Service staff reach the encoder backup cells of an industrial robot through a hatch in the top of its iron base, and this part closes it. From the hatch's centre, the opening measures 120 mm fore and aft by 160 mm across, and stands in a flat machined land of 156 × 196 mm with four M6 threads at ±48 and ±89 mm. A switch body stands 80 mm from the centre on the side toward the robot's axis. The cover keeps dust and weld spatter off the cells, carries no working load and comes off at each battery change; the yearly need is 1,500.

A flat plate is enough, since the land is machined and nothing loads the cover. I cut it from 2 mm DC01 by laser, with no bends, and paint it.

It matches the land at 156 × 196 mm, which laps the opening by 18 mm all round and stays 2 mm short of the switch body. Corners of 12 mm radius leave no points for the hand that lifts it, and the laser-cut edges are deburred all round before painting, as they come off the machine sharp.

The four holes are 6.6 mm, the normal clearance for M6, so the lid drops on without being lined up exactly. They lie beyond the opening's two short edges, 9 mm from each, in the middle of the lap there.

The part in CadQuery (millimetres):

```python
"""Battery lid. x and y are measured from the robot's first axis, so the hatch's centre is at (-445, -38); z = 0 is the underside, which lies on the land."""

import cadquery as cq

CLEARANCE = {3: 3.4, 4: 4.5, 5: 5.5, 6: 6.6, 8: 9, 10: 11, 12: 13.5, 16: 17.5, 20: 22}  # ISO 273, medium


def grid(us, vs):
    return tuple((u, v) for u in us for v in vs)


HATCH = (-505, -385, -118, 42)
LID_LAP = 18
LID_SHEET = 2
LID_HOLES = grid((HATCH[0] + 12, HATCH[1] - 12), (HATCH[2] - 9, HATCH[3] + 9))

lid = (
    cq.Workplane("XY", origin=((HATCH[0] + HATCH[1]) / 2, (HATCH[2] + HATCH[3]) / 2, 0))
    .box(
        HATCH[1] - HATCH[0] + 2 * LID_LAP,
        HATCH[3] - HATCH[2] + 2 * LID_LAP,
        LID_SHEET,
        centered=(True, True, False),
    )
    .edges("|Z")
    .fillet(12)
    .faces(">Z")
    .workplane(origin=(0, 0, 0))
    .pushPoints(LID_HOLES)
    .hole(CLEARANCE[6])
)

result = lid
```
